Please design the spindle that joins gear wheel and propeller in a toy quadcopter. Heights are in mm from the wheel's underside, z = 0.
- Wheel: acetal hub, bore 2.14, z = 0 to 3.9. The shaft enters it from below, must drive it and must not pull through.
- Two oiled bronze bushes, bore 2.04, at z = 4.15–6.15 and 19.65–21.65. Shaft and wheel go in together from below, through both.
- Propeller collar: acetal, pressed on from above afterwards. Its bore is 2.05 from z = 21.67 to 22.8, then 1.84 up to a shoulder at z = 28.7, round a 1.1 hole for a screw. The shoulder must land on the shaft's tip to set the end play.
- Below the wheel, a space about 6 mm across and 10 mm deep is free.

It carries 10.8 mN·m at most, 0.69 N of lift and up to 6,200 rpm, plus propeller strikes. The yearly need is 400,000.

Everything above the wheel has to pass a 2.04 mm bore, so the shaft steps down toward its tip. A head of 3.2 × 0.7 mm stops the wheel. A 2.2 mm knurl, 3.6 mm long, grips its hub. The journal is 2.0 mm and covers both bushes with 0.04 mm of running clearance. The last 6 mm carry a 1.9 mm knurl, which slips through the bushes and still bites 0.06 mm into the collar.

The length of 28.7 mm sets the end play, because the collar is pressed on until the tip meets the end of its bore.

Such a pin with a head suits cold heading from wire, with almost no waste. Stainless steel 420 can be hardened after knurling, so the journal resists wear and a bent shaft after a strike is less likely. Only the journal is ground. Both ends are chamfered for assembly.

The part in build123d (millimetres):

```python
"""Rotor shaft."""

from build123d import *

SHAFT_D, SHAFT_L, KNURL_D, KNURL_L, SHAFT_HEAD_D, SHAFT_HEAD_L = 2, 28.7, 2.2, 3.6, 3.2, 0.7  # the knurls are drawn plain
TIP_KNURL_D, TIP_KNURL_L = 1.9, 6  # the collar's knurl passes through the bushes
SHAFT_PROFILE = [(0, -SHAFT_HEAD_L), (SHAFT_HEAD_D / 2 - 0.2, -SHAFT_HEAD_L), (SHAFT_HEAD_D / 2, 0.2 - SHAFT_HEAD_L), (SHAFT_HEAD_D / 2, 0), (KNURL_D / 2, 0),
                 (KNURL_D / 2, KNURL_L), (SHAFT_D / 2, KNURL_L + 0.3), (SHAFT_D / 2, SHAFT_L - TIP_KNURL_L - 0.3), (TIP_KNURL_D / 2, SHAFT_L - TIP_KNURL_L),
                 (TIP_KNURL_D / 2, SHAFT_L - 0.3), (TIP_KNURL_D / 2 - 0.2, SHAFT_L), (0, SHAFT_L)]

with BuildPart() as shaft:
    with BuildSketch(Plane.XZ):
        Polygon(*SHAFT_PROFILE, align=None)
    revolve(axis=Axis.Z)

result = shaft.part
```
